A drone stands on two carbon legs, each a tube 20 mm outside and 16 mm inside, leaning 21° from upright. This part holds the top of one leg under a flat horizontal bracket. From the point where the leg's axis meets the bracket, four M4 screws come down vertically: two 6 mm inboard and 6 mm to either side, and two 3 mm outboard and 9.5 mm to either side. They reach 7 mm below the bracket. The skid is 282 mm down the leg and takes 870 N straight up in a hard landing. The leg must come off for repair and go back with its skid pointing fore and aft. A 2 mm sensor cable runs up inside it. Four are needed each year, for use outdoors.

The landing force acts 101 mm outboard of the seat, so this piece is mostly about a moment of 88 N m. A 32 mm head spreads it: the head bears on its outboard edge, and the two inboard screws pull with about 1,150 N each. Their threads are blind, and the tube's seat starts 14.7 mm down the axis, below all of them.

I turn it from 6061-T6 bar, then mill the seat at 21° and anodise it. Below the head a 25 mm sleeve holds the tube over 23 mm in a 20.1 mm bore.

Glue would make the leg permanent. Instead a 2 mm slit, 19 mm long, lets a standard 25 mm clamp collar close the sleeve on the tube and take up the play. An M4 cross bolt, 23 mm down, sets the skid's direction and stops the leg pulling out; flat spot faces seat its head and nut. A 7 mm hole along the axis passes the cable.

The part in build123d (millimetres):

```python
"""Leg socket, drawn with the leg's axis upright as Z and the seat tilted; the origin is where that axis meets the bracket, and +X looks outboard."""

from math import cos, radians, tan
from build123d import *

M4 = 4
M4_CLOSE = 4.1
M4_TAP = 3.3
EDGE = 0.5
GLUE_GAP = 0.1
ARM_Z = 308
PLATE_T, HUB_GAP = 3, 46
DECK_Z = ARM_Z - HUB_GAP / 2
BELLY_Z = DECK_Z - PLATE_T
LEG_D = 20
LEG_L = 255
LEG_LEAN = 21
TEE_RING_D = 26
TEE_FLOOR = 12  # the leg tube's stop
SKID_Z = TEE_RING_D / 2
BRACE_T = 6
LEG_SPAN = (BELLY_Z - BRACE_T - SKID_Z) / cos(radians(LEG_LEAN))
SOCKET_D, SOCKET_L = 25, 38
SOCKET_HEAD_D, SOCKET_HEAD_L, SOCKET_THREAD, SOCKET_DRILL = 32, 15, 8.5, 10.6
LEG_BOLT_AT, LEG_BOLT_FLATS, SPOT_D = 23, 23.6, 12  # a cross bolt sets the skid fore and aft
SLIT_W, SLIT_L, LEG_LEAD_D = 2, 19, 7
SOCKET_FLOOR = LEG_SPAN - TEE_FLOOR - LEG_L
SOCKET_SCREWS = ((-6, 6), (-6, -6), (3, 9.5), (3, -9.5))
UP = (Align.CENTER, Align.CENTER, Align.MIN)
BOTH = (1, -1)


def half_section(*points):
    """A closed outline of (radius, height) points, to revolve about Z."""
    with BuildSketch(Plane.XZ) as section:
        Polygon(*points, align=None)
    return section.sketch


def blind_hole(d, core, thread, depth):
    """The room of a tapped blind hole below z = 0: thread, core hole and the drill's point."""
    with BuildPart() as room:
        revolve(half_section((0, 0), (0, -depth - core / 2 / tan(radians(70))), (core / 2, -depth), (core / 2, -thread), (d / 2, -thread), (d / 2, 0)), Axis.Z)
    return room.part


SOCKET_SEAT = Plane.XY.rotated((0, LEG_LEAN, 0))

bore, sleeve, head = (LEG_D + GLUE_GAP) / 2, SOCKET_D / 2, SOCKET_HEAD_D / 2
with BuildPart() as socket:
    revolve(half_section((0, -SOCKET_FLOOR), (bore, -SOCKET_FLOOR), (bore, EDGE - SOCKET_L), (bore + EDGE, -SOCKET_L), (sleeve - EDGE, -SOCKET_L), (sleeve, EDGE - SOCKET_L),
                         (sleeve, sleeve - head - SOCKET_HEAD_L), (head, -SOCKET_HEAD_L), (head, head), (0, head)), Axis.Z)
    split(bisect_by=SOCKET_SEAT, keep=Keep.BOTTOM)
    with Locations(SOCKET_SEAT), Locations(*SOCKET_SCREWS):
        add(blind_hole(M4, M4_TAP, SOCKET_THREAD, SOCKET_DRILL), mode=Mode.SUBTRACT)
    with Locations(*[Plane((0, s * LEG_BOLT_FLATS / 2, -LEG_BOLT_AT), z_dir=(0, s, 0)) for s in BOTH]):
        Cylinder(SPOT_D / 2, SOCKET_D, align=UP, mode=Mode.SUBTRACT)
        Hole(M4_CLOSE / 2)
    Hole(LEG_LEAD_D / 2)
    with BuildSketch(Plane.YZ):  # the slit, on the inboard side
        with Locations((0, -SOCKET_L)):
            SlotOverall(2 * SLIT_L, SLIT_W, rotation=90)
    extrude(amount=-head, mode=Mode.SUBTRACT)

result = socket.part
```
